- Carries a servo's last gear and drives the horn outside. Datum: its lower end, z up.
- Bearings: 10 × 22 × 6 at z 0–6; 10 × 26 × 12 at z 36.3–48.3. Inner rings are 13.8 and 14.4 outside.
- Driving pinion: 17 teeth, module 0.8, 20°, shift +0.5; centres 20 mm; teeth at z 26.1–35.8; reduction about 1.94. A wheel of radius 10.9 on its axis lies just below.
- Case pocket round the gear: radius 14.
- Lip seal on 8 mm at z 50.4–53.4; water above.
- Horn: 6.5 mm square socket for an 8 mm shaft, from z 54.6 to the tip at 67.4; M3 centre screw; set screw at z 58.1; zero must be visible.
- Magnet carrier with a 4 mm stem, 4 long, in the lower end.
- 14.41 N m, with 1,441 N sideways at z 58.1.
- Yearly need: 500.

Gear and shaft are one piece, because any joint between them would have to carry 14.41 N m. It is turned from 16MnCr5, milled square, hobbed, case hardened and ground. Nickel plating protects the wet end.

Centres and module give 2 × 20 / 0.8 − 17 = 33 teeth, with a shift of −0.5 to match the pinion. The tips reach a radius of 13.6 mm, 0.4 mm inside the pocket. The face is 9.2 mm wide and starts 0.4 mm above the neighbouring wheel.

Shoulders of 12 and 13 mm stop the bearings on their inner rings only. The upper one sits 0.2 mm low, as end float.

The flats run out into a rounded groove, 6.4 mm at its floor. This is the weakest section: 280 MPa of shear with 196 of bending, about 520 MPa combined. The groove's 1 mm radius avoids a sharp corner there.

One flat has a shallow seat for the set screw, and a dot on the tip marks zero.

The part in CadQuery (millimetres):

```python
"""Output shaft."""

import math
import cadquery as cq

LEAD_IN = 0.3


class Gear:
    """Involute spur teeth; shift in modules, backlash in mm off the tooth."""

    def __init__(self, module, teeth, shift, backlash):
        self.module = module
        self.teeth = teeth
        self.shift = shift
        self.backlash = backlash

    @property
    def pitch_r(self):
        return self.module * self.teeth / 2

    @property
    def tip_r(self):
        return self.pitch_r + self.module * (1 + self.shift)

    @property
    def root_r(self):
        return self.pitch_r - self.module * (1.25 - self.shift)


PRESSURE_ANGLE = 20
OUTPUT_GEAR = Gear(0.8, 33, -0.5, 0.012)
STUB_L = 2.5
LAND_2_L = 2
B3000, B6900, B605 = (10, 26, 12), (10, 22, 6), (5, 14, 5)
RING_CORNER = {B3000: 0.3}
THRUST_WASHER = (6.1, 12, 0.3)
WELL_FLOOR = 51.4
CEILING = 81.7
END_FLOAT, SHAFT_CHAMFER, ROOT_FILLET = 0.2, 0.3, 0.5  # the float outlasts the 0.1 by which seats and shoulders may add up
GEAR_ROOM = 0.4  # round the teeth
WHEEL_1_FACE = 3
WHEEL_3_FACE = 6.5
OUTPUT_GEAR_FACE = 9.2
WHEEL_1_Z = WELL_FLOOR + GEAR_ROOM
WHEEL_1_TOP = WHEEL_1_Z + WHEEL_1_FACE
WHEEL_2_Z = WHEEL_1_TOP + GEAR_ROOM
HUB_TOP = WHEEL_2_Z + STUB_L + LAND_2_L
BRIDGE_TOP = HUB_TOP + B605[2]
GEAR_3_Z = BRIDGE_TOP + THRUST_WASHER[2]
OUTPUT_GEAR_Z = GEAR_3_Z + WHEEL_3_FACE + GEAR_ROOM
OUTPUT_FOOT = WELL_FLOOR - B6900[2]
OUTPUT_BODY_D = 12
OUTPUT_SHOULDER_D = 13
SHAFT_D, SHAFT_TIP, TIP_CHAMFER, SQUARE, SQUARE_Z = 8, 112.8, 0.9, 6.5, 100
NECK_D, NECK_R = 6.4, 1  # the round groove into which the flats run out
HORN_THREAD = 3
HORN_TAP_DEPTH, HORN_DRILL_DEPTH = 6, 8
DIMPLE_D, DIMPLE_Z, DIMPLE_DEPTH = 3.5, 103.5, 0.1
DOT, DOT_D = (-2.2, 0), 0.8
STEM_D = 4
STEM_HOLE_DEPTH = 4.5
TAP_DRILL = {3: 2.5}


def polar(r, angle):
    return r * math.cos(angle), r * math.sin(angle)


def flank_angle(gear, r):
    """Half the angle that a tooth takes up at radius r."""
    involute = lambda a: math.tan(a) - a
    alpha = math.radians(PRESSURE_ANGLE)
    thickness = gear.module * (math.pi / 2 + 2 * gear.shift * math.tan(alpha)) - gear.backlash
    return thickness / (2 * gear.pitch_r) + involute(alpha) - involute(math.acos(min(1, gear.pitch_r * math.cos(alpha) / r)))


def tooth_outline(gear, tip_r):
    """All teeth, the first on +X, from the gear's own root radius to tip_r."""
    root_r, pitch = gear.root_r, 2 * math.pi / gear.teeth
    foot_r = gear.pitch_r * math.cos(math.radians(PRESSURE_ANGLE))
    mid_r = 0.6 * foot_r + 0.4 * tip_r
    foot, mid, tip = (flank_angle(gear, r) for r in (foot_r, mid_r, tip_r))
    outline = cq.Workplane("XY").moveTo(*polar(root_r, -foot))
    for k in range(gear.teeth):
        a = k * pitch
        outline = (
            outline
            .lineTo(*polar(foot_r, a - foot))
            .threePointArc(polar(mid_r, a - mid), polar(tip_r, a - tip))
            .threePointArc(polar(tip_r, a), polar(tip_r, a + tip))
            .threePointArc(polar(mid_r, a + mid), polar(foot_r, a + foot))
            .lineTo(*polar(root_r, a + foot))
            .threePointArc(polar(root_r, a + pitch / 2), polar(root_r, a + pitch - foot))
        )
    return outline.close()


def tooth_gaps(gear, face):
    teeth = tooth_outline(gear, gear.tip_r + 0.02).extrude(face)
    return cq.Workplane("XY").circle(gear.tip_r + 1).extrude(face).cut(teeth)


def bore(d, mouth, floor, lead_in=0.0, point=False):
    """Cutter for a round hole from mouth to floor, with a lead-in, and flat or with a drill's 118 degree point."""
    r, way = d / 2, math.copysign(1, floor - mouth)
    rim = [(r + lead_in, mouth), (r, mouth + way * lead_in)] if lead_in else [(r, mouth)]
    tip = floor + way * point * r / math.tan(math.radians(59))
    return (
        cq.Workplane("XZ")
        .polyline([(0, mouth), *rim, (r, floor), (0, tip)])
        .close()
        .revolve(360, (0, 0, 0), (0, 1, 0))
    )


def z(height):
    return height - OUTPUT_FOOT


tip = z(SHAFT_TIP)
c = SHAFT_CHAMFER
foot_r, seat_r, shaft_r = B6900[0] / 2, B3000[0] / 2, SHAFT_D / 2
body_r, shoulder_r = OUTPUT_BODY_D / 2, OUTPUT_SHOULDER_D / 2
gear_z, gear_top = z(OUTPUT_GEAR_Z), z(OUTPUT_GEAR_Z + OUTPUT_GEAR_FACE)
upper = z(CEILING) - END_FLOAT
neck = upper + B3000[2]
corner = RING_CORNER[B3000]

shaft = (
    cq.Workplane("XZ")
    .lineTo(foot_r - c, 0)
    .lineTo(foot_r, c)
    .lineTo(foot_r, z(WELL_FLOOR))
    .lineTo(body_r, z(WELL_FLOOR))
    .lineTo(body_r, gear_z - ROOT_FILLET)
    .tangentArcPoint((ROOT_FILLET, ROOT_FILLET))
    .lineTo(OUTPUT_GEAR.tip_r, gear_z)
    .lineTo(OUTPUT_GEAR.tip_r, gear_top)
    .lineTo(shoulder_r, gear_top)
    .lineTo(shoulder_r, upper)
    .lineTo(seat_r + corner, upper)
    .tangentArcPoint((-corner, corner))
    .lineTo(seat_r, neck - c)
    .lineTo(seat_r - c, neck)
    .lineTo(shaft_r + ROOT_FILLET, neck)
    .tangentArcPoint((-ROOT_FILLET, ROOT_FILLET))
    .lineTo(shaft_r, tip - TIP_CHAMFER)
    .lineTo(shaft_r - TIP_CHAMFER, tip)
    .lineTo(0, tip)
    .close()
    .revolve(360, (0, 0, 0), (0, 1, 0))
)
shaft = shaft.cut(tooth_gaps(OUTPUT_GEAR, OUTPUT_GEAR_FACE).translate((0, 0, gear_z)))

groove = (
    cq.Workplane("XZ")
    .moveTo(NECK_D / 2 + NECK_R, z(SQUARE_Z))
    .circle(NECK_R)
    .revolve(360, (0, 0, 0), (0, 1, 0))
)
flats = (
    cq.Workplane("XY", origin=(0, 0, z(SQUARE_Z)))
    .circle(SHAFT_D)
    .rect(SQUARE, SQUARE)
    .extrude(SHAFT_TIP - SQUARE_Z)
)
shaft = shaft.cut(groove).cut(flats)

dimple = (
    bore(DIMPLE_D, -1, DIMPLE_DEPTH, point=True)
    .rotate((0, 0, 0), (1, 0, 0), 90)
    .translate((0, SQUARE / 2, z(DIMPLE_Z)))
)
result = (
    shaft
    .cut(bore(TAP_DRILL[HORN_THREAD], tip, tip - HORN_DRILL_DEPTH, point=True))
    .cut(bore(HORN_THREAD, tip, tip - HORN_TAP_DEPTH))
    .cut(bore(DOT_D, tip, tip - DIMPLE_DEPTH, point=True).translate((*DOT, 0)))
    .cut(dimple)
    .cut(bore(STEM_D, 0, STEM_HOLE_DEPTH, LEAD_IN, point=True))
)
```
